- Closes one foot of a toy figure and holds its three AAA cells, each up to 10.5 mm across and 44.5 long, in series.
- Datum: table z = 0, foot's centre x = y = 0, heel positive y.
- Foot: ends at z = 4, 82 mm wide, from y = -50 to 44.3, wall 2 mm. Screw bosses end at z = 6, at (0, -40) and (±24, 26); screws 2.6 x 8.
- Contacts: plates 0.3 thick and 10.8 high, 9.6 wide (four) or 21 wide (one), barbs 0.35 a side. The single ones have solder tabs 3.2 wide, pointing up. Plus contacts have a 0.9 mm dimple; springs are 5.5 across. A resettable fuse, soldered between the front tabs at x = 0 and 11.4, links the second cell to the third. A reversed cell must not connect.
- Door: 1.6 thick, held by two end tabs and an M2.5 screw at (0, 32.5), whose thread starts 5.5 mm above its seat at z = 4.5; steel nut 5 across flats, 2 thick.
- Two 1 mm leads leave upward; a tug must not reach the solder.
- Nothing above z = 22.
- Loads: 4.2 N per spring, a 0.9 m fall. 200,000 a year.

The cells set the layout. Side by side at 11.4 mm pitch they need a bay 34.4 by 52.6 mm, which fits lengthwise in the foot. ABS in a two-plate injection mould suits it, because the bay opens downward and everything else rises from the plate.

The plate stands 2 mm above the table inside a rounded rim, so the door and screw heads never touch the table. Behind each cell a rib takes the spring's 4.2 N. In front of the contact slots stand 1 mm rails with 6.6 mm gaps: a pip or spring passes, a cell's flat end doesn't. Slots 0.35 mm wider than their plates let the barbs bite about 0.2 mm.

Saddles in the roof hold the cells in line, and a 14 mm scoop lets a fingertip lift the outer one. The nut sits in a pocket at z = 10, under a rim that is heat staked over it. Three round pegs on the roof leave 0.9 mm gaps, which grip the 1 mm leads while a bead of hot-melt glue is laid over the pegs and both leads, after soldering. The pegs alone wouldn't keep a tug off the solder: a 0.1 mm squeeze on soft insulation holds about 1 N at most, and the gaps are open at the top, the way the leads leave. The bead, 12 mm across and 4 mm high, closes them and bonds about 10 mm of each lead. With three quarters of the insulation wetted and a cautious 0.5 N/mm², that holds π x 1 x 10 x 0.75 x 0.5, about 12 N a lead; the whole sole with its cells, about 70 g, hangs on a lead with only 0.7 N. The bead ends at z = 20.4, below the limit of 22.

The model, in FreeCAD:

```python
"""Battery sole."""

import math
import FreeCAD as App
import Part
from FreeCAD import Vector

WALL, RIB, DRAFT = 2, 1.1, 0.5
SLIP = 0.15
FOOT_WIDE = 82
SOLE_TOP = 4
LEG_SECTION = (1.22, 1.08, 2.6)
FIELD = SOLE_TOP - WALL  # the underside stands this far above the table
SOLE_EDGE = [(0, 1.2), (0.5, 0.6), (1.2, 0.3), (2.1, 0.15), (3, 0.07), (SOLE_TOP, 0)]  # height and inset of the rounded edge
SOLE_RIM, SOLE_LIP_INSET, SOLE_LIP_TOP = 2.4, 2.5, 6
GATE_X, GATE_POCKET = 39.5, (1.8, 11, 0.5)  # room for the stubs that the gates leave on the foot's edge
STUB_ROOM = (0.8, 8)  # the same beside the door
SOLE_SCREWS = [(0, -40), (-24, 26), (24, 26)]
SOLE_HOLE = 3.2
WELL_D, WELL_WALL, WELL_SEAT, WELL_TOP = 5.8, 1.3, 4.5, 6
CELL_D = 10.3
CELL_PITCH = 11.4
CELL_Z = 9.4
BAY, BAY_WALL, BAY_TOP, SADDLE_Y = (34.4, 52.6), 1.6, 14.8, 13
PLATE_WIDE = 9.6
TAB = (3.2, 8)
CONTACTS = [(-CELL_PITCH, -1, 1), (0, -1, 1), (CELL_PITCH, -1, 1), (-CELL_PITCH / 2, 1, 2), (CELL_PITCH, 1, 1)]
GRIP_X = -12
GRIP_D = 2.2
GRIP_PITCH = 3.1
GRIP_HIGH = 3  # after soldering, a bead of hot melt 12 across and 4 high goes over the pegs and both leads
SCOOP_D, SCOOP_X = 14, BAY[0] / 2 + 1  # room for a fingertip beside the outer cell
SLOT_WIDE, SLOT_PLAY, RAIL_T, RAIL_GAP, BACKING = 1.65, 0.35, 1, 6.6, (2.4, 1)  # the rails keep a reversed cell off the plus contact
PLATE_Y = BAY[1] / 2 - BACKING[1] - 0.1  # the plates bear on a rib behind each cell
DOOR_WIDE, DOOR_FRONT, DOOR_BACK, DOOR_T, DOOR_PLAY, DOOR_EAR_R = 38, -31.5, 28.5, 1.6, 0.2, 5.5
DOOR_TAB_X = 9
DOOR_TAB = (9, 2.3, 1.3)
DOOR_SCREW_Y = 32.5
DOOR_TOP = FIELD + DOOR_T
WAIST = (1.8, 5.5)
NUT_HOLE = 3
NUT_AF, NUT_T, NUT_Z = 5, 2, WELL_SEAT + WAIST[1]  # ISO 4032 M2.5
NUT_BOSS_D, NUT_RIM_BORE, NUT_RIM_HIGH, NUT_STAKED_BORE = 8.4, 6.2, 1.6, 3.6  # the rim is staked over the nut


def tan(degrees):
    return math.tan(math.radians(degrees))


def oval(z, half, front, back, full):
    """A smooth closed curve: half to each side along x, front and back along y."""
    points = []
    for angle in range(90, 450, 15):
        c, s = math.cos(math.radians(angle)), math.sin(math.radians(angle))
        r = (abs(c) ** full + abs(s) ** full) ** (-1 / full)
        points.append(Vector(half * r * c, (back if s > 0 else front) * r * s, z))
    curve = Part.BSplineCurve()
    curve.interpolate(Points=points, PeriodicFlag=True, Parameters=[float(i) for i in range(len(points) + 1)])
    return Part.Wire([curve.toShape()])


def drafted(d, low, high, draft=DRAFT, x=0, y=0):
    """A round pin that is d across at low and narrows toward high."""
    length = abs(high - low)
    return Part.makeCone(d / 2, d / 2 - length * tan(draft), length, Vector(x, y, low), Vector(0, 0, 1 if high > low else -1))


def block(wide, deep, low, high, x=0, y=0):
    """An upright box centred on x, y."""
    return Part.makeBox(wide, deep, high - low, Vector(x - wide / 2, y - deep / 2, low))


def drafted_block(wide, deep, low, high, x=0, y=0, draft=DRAFT):
    """A box that is wide by deep at low and narrows toward high on all four sides."""
    inset = (high - low) * tan(draft)
    wedge = Part.makeWedge(
        x - wide / 2, low, -y - deep / 2, -y - deep / 2 + inset, x - wide / 2 + inset,
        x + wide / 2, high, -y + deep / 2, -y + deep / 2 - inset, x + wide / 2 - inset,
    )
    return wedge.rotated(Vector(0, 0, 0), Vector(1, 0, 0), 90)


def rounded_rectangle(wide, deep, r, z, y=0):
    a, b = wide / 2 - r, deep / 2 - r
    corners = []
    for cx, cy, start in [(a, b, 0), (-a, b, 90), (-a, -b, 180), (a, -b, 270)]:
        angles = [math.radians(start + turn) for turn in (0, 45, 90)]
        corners.append([Vector(cx + r * math.cos(t), y + cy + r * math.sin(t), z) for t in angles])
    edges = []
    for corner, following in zip(corners, corners[1:] + corners[:1]):
        edges.append(Part.Arc(*corner).toShape())
        edges.append(Part.LineSegment(corner[2], following[0]).toShape())
    return Part.Wire(edges)


def sole_loft(*rows):
    """A loft through the foot's outline; each row is a height and an inset."""
    front, back, full = LEG_SECTION
    half = FOOT_WIDE / 2
    wires = [oval(z, half - inset, front * half - inset, back * half - inset, full) for z, inset in rows]
    return Part.makeLoft(wires, True, False, False, 8)


def sole_blank():
    """A plate on a rounded rim, with the lip that enters the foot and three wells for the screws."""
    sole = sole_loft(*SOLE_EDGE)
    sole = sole.cut(sole_loft((-1, SOLE_RIM - 0.2), (FIELD, SOLE_RIM + 0.4)))
    sole = sole.fuse(sole_loft((SOLE_TOP, SOLE_LIP_INSET), (SOLE_LIP_TOP, SOLE_LIP_INSET + 0.25))).removeSplitter()
    sole = sole.cut(sole_loft((SOLE_TOP, SOLE_LIP_INSET + RIB + 0.2), (SOLE_LIP_TOP + 1, SOLE_LIP_INSET + RIB + 0.1)))
    for x in (-GATE_X, GATE_X):
        sole = sole.cut(block(GATE_POCKET[0], GATE_POCKET[1], SOLE_TOP - GATE_POCKET[2], SOLE_TOP, x))
    for x, y in SOLE_SCREWS:
        sole = sole.fuse(drafted(WELL_D + 2 * WELL_WALL, SOLE_TOP, WELL_TOP, 2, x, y))
        sole = sole.cut(drafted(WELL_D, FIELD, WELL_SEAT, 2, x, y))
        sole = sole.cut(Part.makeCylinder(SOLE_HOLE / 2, WELL_TOP, Vector(x, y, 0)))
    return sole.removeSplitter()


def door_outline(grow, low, high):
    """The door's outline, grown all round, as a solid from low to high."""
    up = Vector(0, 0, high - low)
    panel = rounded_rectangle(
        DOOR_WIDE + 2 * grow, DOOR_BACK - DOOR_FRONT + 2 * grow, 2 + grow, low, (DOOR_FRONT + DOOR_BACK) / 2
    )
    r, start = DOOR_EAR_R + grow, DOOR_SCREW_Y - DOOR_EAR_R
    a, b = Vector(-r, start, low), Vector(r, start, low)
    c, d = Vector(r, DOOR_SCREW_Y, low), Vector(-r, DOOR_SCREW_Y, low)
    ear = Part.Wire([
        Part.LineSegment(a, b).toShape(),
        Part.LineSegment(b, c).toShape(),
        Part.Arc(c, Vector(0, DOOR_SCREW_Y + r, low), d).toShape(),
        Part.LineSegment(d, a).toShape(),
    ])
    scoop = Part.makeCylinder((SCOOP_D + DOOR_WIDE - BAY[0]) / 2 + grow, high - low, Vector(SCOOP_X, 0, low))
    return Part.Face(panel).extrude(up).multiFuse([Part.Face(ear).extrude(up), scoop]).removeSplitter()


def plate_width(cells):
    return PLATE_WIDE + (cells - 1) * CELL_PITCH


staked = True  # the rim as staked over the nut; False gives it as moulded, open for the nut

seat_top, roof = DOOR_TOP + WALL, BAY_TOP + BAY_WALL
cell_xs = (-CELL_PITCH, 0, CELL_PITCH)
sole = sole_blank()

# The door's seat, the bay with its scoop, the pegs that grip the leads, and the nut's boss with its web
sole = sole.fuse(door_outline(DOOR_PLAY + BAY_WALL, SOLE_TOP, seat_top)).removeSplitter()
wide, deep = BAY[0] + 2 * BAY_WALL, BAY[1] + 2 * BAY_WALL
inset = (roof - seat_top) * tan(DRAFT)
bay = Part.makeLoft([
    rounded_rectangle(wide, deep, BAY_WALL, seat_top),
    rounded_rectangle(wide - 2 * inset, deep - 2 * inset, BAY_WALL - inset, roof),
], True, True)
sole = sole.fuse(bay).removeSplitter()
sole = sole.fuse(drafted(SCOOP_D + 2 * BAY_WALL, seat_top, roof, x=SCOOP_X)).removeSplitter()
for y in (-GRIP_PITCH, 0, GRIP_PITCH):
    peg = Part.makeCylinder(GRIP_D / 2, GRIP_HIGH, Vector(GRIP_X, y, roof))
    rim = [e for e in peg.Edges if e.BoundBox.ZMin > roof + GRIP_HIGH - 0.01]
    sole = sole.fuse(peg.makeFillet(GRIP_D / 3, rim))
sole = sole.fuse(drafted(2 * DOOR_EAR_R + 1.4, seat_top, WELL_TOP + BAY_WALL, y=DOOR_SCREW_Y))
sole = sole.fuse(drafted(NUT_BOSS_D, NUT_Z + NUT_T, WELL_TOP + BAY_WALL, -DRAFT, y=DOOR_SCREW_Y))
web = DOOR_SCREW_Y - BAY[1] / 2
sole = sole.fuse(drafted_block(NUT_AF, web, seat_top, NUT_Z + NUT_T, y=BAY[1] / 2 + BAY_WALL / 2 + web / 2))
sole = sole.removeSplitter()
stub_room = Part.Face(rounded_rectangle(DOOR_WIDE + 2 * STUB_ROOM[0], STUB_ROOM[1], 0.4, FIELD))
door_room = door_outline(DOOR_PLAY, FIELD, DOOR_TOP).fuse(stub_room.extrude(Vector(0, 0, DOOR_T))).removeSplitter()
sole = sole.cut(door_room)

# Room for the cells, and behind the rails a slot for each contact
room = drafted_block(BAY[0], BAY[1] - 2 * (SLOT_WIDE + RAIL_T), DOOR_TOP, BAY_TOP)
gaps = [drafted_block(RAIL_GAP, BAY[1], DOOR_TOP, BAY_TOP, x) for x in cell_xs]
slots = [
    drafted_block(plate_width(cells) + SLOT_PLAY, SLOT_WIDE, DOOR_TOP, BAY_TOP, x, end * (BAY[1] - SLOT_WIDE) / 2)
    for x, end, cells in CONTACTS
]
room = room.multiFuse(gaps + slots).removeSplitter()
for x in cell_xs:
    for end in (-1, 1):
        room = room.cut(drafted_block(BACKING[0], 2 * BACKING[1], DOOR_TOP, BAY_TOP, x, end * BAY[1] / 2, -DRAFT))
sole = sole.cut(room)
sole = sole.cut(drafted(SCOOP_D, DOOR_TOP, BAY_TOP, x=SCOOP_X))

# Saddles that the cells lie in
for y in (-SADDLE_Y, SADDLE_Y):
    saddle = block(BAY[0] + 1, RIB, BAY_TOP + 0.5 - 3.5, BAY_TOP + 0.5, 0, y)
    for x in cell_xs:
        saddle = saddle.cut(Part.makeCylinder(CELL_D / 2 + 0.15, RIB + 2, Vector(x, y - RIB / 2 - 1, CELL_Z), Vector(0, 1, 0)))
    sole = sole.fuse(saddle)
sole = sole.removeSplitter()

# Slits for the solder tabs, windows for the door's tabs
for x, end, cells in CONTACTS:
    if cells == 1:
        sole = sole.cut(block(TAB[0] + 0.6, 1, BAY_TOP, roof, x, end * (PLATE_Y - 0.45)))
for x in (-DOOR_TAB_X, DOOR_TAB_X):
    sole = sole.cut(block(DOOR_TAB[0] + 1, 7, SOLE_TOP, SOLE_TOP + WALL, x, DOOR_FRONT))
    window = 3.5 + DOOR_PLAY
    sole = sole.cut(block(DOOR_TAB[0] + 1, window, DOOR_TOP, SOLE_TOP, x, DOOR_FRONT - DOOR_PLAY + window / 2))

# The door screw's way, the nut's pocket and its rim
sole = sole.cut(drafted(WELL_D + 2 * WELL_WALL + 0.6, DOOR_TOP, WELL_TOP, 2, y=DOOR_SCREW_Y))
sole = sole.cut(Part.makeCylinder(NUT_HOLE / 2, NUT_Z, Vector(0, DOOR_SCREW_Y, 0)))
nut_r = (NUT_AF + SLIP) / 2 / math.cos(math.radians(30))
corners = [
    Vector(nut_r * math.cos(math.radians(angle)), DOOR_SCREW_Y + nut_r * math.sin(math.radians(angle)), NUT_Z)
    for angle in range(0, 360, 60)
]
sole = sole.cut(Part.Face(Part.makePolygon(corners + corners[:1])).extrude(Vector(0, 0, NUT_T)))
bore = NUT_STAKED_BORE if staked else NUT_RIM_BORE
rim_high = NUT_RIM_HIGH * (NUT_BOSS_D**2 - NUT_RIM_BORE**2) / (NUT_BOSS_D**2 - bore**2)
rim_base = Vector(0, DOOR_SCREW_Y, NUT_Z + NUT_T)
nut_rim = Part.makeCylinder(NUT_BOSS_D / 2, rim_high, rim_base).cut(Part.makeCylinder(bore / 2, rim_high, rim_base))
sole = sole.fuse(nut_rim).removeSplitter()

result = sole
Part.show(result)
```
